- Carries smoke and hot dust along the inside of a laser cutter's bed, one on each side.
- Datum: girder wall (x = 0), the duct's mid-height (z = 0), the closed front wall of the bed (y = 0). The next duct starts at y = 2040.
- It slides in lengthwise through notches in the cross members, 155 deep and 260 high, centred on z = 0.
- The girder wall has M6 threads at y = 570 and 1550, z = ±112.5.
- At the same two y, a 160 mm disc closes an inlet on the face away from the wall. Its bracket is held by M5 screws 125 to either side, at z = 0. Only one inlet is open at a time.
- The wall side of the duct may be the girder itself.
- 120 a year.

Since the girder can be the fourth side, the duct is an open channel: 3 mm DC01, laser-cut, folded four times and powder coated. It is 2040 long and stands 150 off the wall, with a body 200 high. Lips of 25 above and below take the M6 screws. Overall it is 250 high, so it slides through the 260 notches with 5 to spare on each side.

Each inlet is 130 across, which leaves the 160 disc 15 of lap all round. The inside measures 147 x 194 mm, about twice an inlet's area, so the duct doesn't throttle the one that is open.

Holes of 6.4 beside each inlet take M5 clinch nuts, because nobody can hold a nut inside once the duct is in place. Everything is symmetrical about mid-height. Turned over, the same piece serves the other side.

The part in CadQuery (millimetres):

```python
"""Front duct. z from its middle, so that it turns over to the other side.

x and y from the middle of the bed: the girder wall lies at x = 1375, the closed front wall at y = -2530.
"""

import cadquery as cq

BRACKET = 3
CLEAR = {3: 3.4, 4: 4.5, 5: 5.5, 6: 6.6, 8: 9, 10: 11, 12: 13.5, 16: 17.5, 24: 26}  # ISO 273 medium
CLINCH_HOLE = 6.4
WEB = 20
GIRDER_IN = 1375
ZONE = 980  # pitch of the cross members
CROSS_Y = [(k - 2.5) * ZONE for k in range(6)]
ZONE_Y = [(k - 2) * ZONE for k in range(5)]
CROSS_HALF = 100
BED_FACE = CROSS_Y[0] - CROSS_HALF
DUCT_FACE = 1225
DUCT_H = 200
DUCT_LIP = 25
PORT_D = 130
DAMPER_FOOT = 125

span = (BED_FACE + WEB, CROSS_Y[2])

half, lip = DUCT_H / 2, DUCT_H / 2 + DUCT_LIP
wall, ports = GIRDER_IN - BRACKET, [y for y in ZONE_Y if span[0] < y < span[1]]

section = [
    (wall, lip),
    (wall, half),
    (DUCT_FACE, half),
    (DUCT_FACE, -half),
    (wall, -half),
    (wall, -lip),
    (GIRDER_IN, -lip),
    (GIRDER_IN, -half + BRACKET),
    (DUCT_FACE + BRACKET, -half + BRACKET),
    (DUCT_FACE + BRACKET, half - BRACKET),
    (GIRDER_IN, half - BRACKET),
    (GIRDER_IN, lip),
]
duct = cq.Workplane("XZ", origin=(0, span[0], 0)).polyline(section).close().extrude(span[0] - span[1])

# Bends: one thickness inside, two outside
duct = (
    duct.edges("|Y")
    .filter(lambda e: abs(e.Center().z) < lip - 1 and DUCT_FACE + 1 < e.Center().x < GIRDER_IN - 1)
    .fillet(BRACKET)
)
duct = (
    duct.edges("|Y")
    .edges("<X or >X")
    .filter(lambda e: abs(e.Center().z) < lip - 1)
    .fillet(2 * BRACKET)
)

# Screw holes in the lips
screws = (
    cq.Workplane("YZ", origin=(wall, 0, 0))
    .pushPoints([(y, side * (DUCT_H + DUCT_LIP) / 2) for y in ports for side in (-1, 1)])
    .circle(CLEAR[6] / 2)
    .extrude(BRACKET)
)

# Ports, each with the clinch holes of its damper
face = cq.Workplane("YZ", origin=(DUCT_FACE, 0, 0))
openings = face.pushPoints([(y, 0) for y in ports]).circle(PORT_D / 2).extrude(BRACKET)
clinches = (
    face.pushPoints([(y + side * DAMPER_FOOT, 0) for y in ports for side in (1, -1)])
    .circle(CLINCH_HOLE / 2)
    .extrude(BRACKET)
)

result = duct.cut(screws).cut(openings).cut(clinches)
```
